Two screws hold a video plug to a server's 4-40 UNC jack posts, and neither may ever drop out of the plug; 20,000 are needed a year. In mm behind the rear face of the plug's 0.8 thick flange, which has a 3.1 hole, the soft hood's bore is 5.5 wide to 5.9, narrows to 4.0 between 6.8 and 10.8, and opens to 4.7 at 34.7, where the screw is pushed in. The thread must reach at least 4 past the flange's front face, then draw back to within 0.5 of it; a finger knob, moulded on later, starts at 35.1 and needs 8 of shank inside it, and one screw may have to carry the whole 40 N pull on the plug.

A long, slim shank with a collar suits cold heading from wire, here C10C steel with nickel plating. The thread and the knurl for the knob are rolled.

The threaded end is 5.4 mm long and 2.85 mm across, so it stands 4.6 mm past the flange. At a root of about 2.07 mm, 40 N gives 12 MPa.

Behind it the 3.8 mm shank forms a shoulder that can't enter the 3.1 mm hole and so clamps the flange. From there a cone 1 mm long rises to a 5.3 mm collar. The cone opens the 4 mm throat as the screw is pushed in; the collar's square back face then catches on it. After 4.5 mm of travel the tip stands 0.1 mm in front of the flange.

The whole shank is 48.5 mm long, which puts its last 8 mm inside the knob.

CAD program (CadQuery, mm):

```python
"""Thumbscrew. The shoulder clamps the plug's flange; the collar, pushed through the soft hood, keeps the screw captive.

x runs from the tip toward the knob; with the shoulder against the flange, the flange's rear face lies at x = 5.4.
"""

import cadquery as cq

THREAD_D = 2.85
THREAD_L = 5.4
POINT = 0.3
SHANK_D = 3.8
COLLAR_D = 5.3
COLLAR_L = 1.5
COLLAR_LEAD = 1
KNURL_L = 8
KNOB_X = 40.5

end, collar = KNOB_X + KNURL_L, THREAD_L + COLLAR_L
shank = (
    cq.Workplane("XY")
    .polyline([
        (0, 0), (0, THREAD_D / 2 - POINT), (POINT, THREAD_D / 2), (THREAD_L, THREAD_D / 2),
        (THREAD_L, SHANK_D / 2), (THREAD_L + COLLAR_LEAD, COLLAR_D / 2),
        (collar, COLLAR_D / 2), (collar, SHANK_D / 2), (end, SHANK_D / 2), (end, 0),
    ])
    .close()
    .revolve(360, (0, 0, 0), (1, 0, 0))
)

result = shank
```
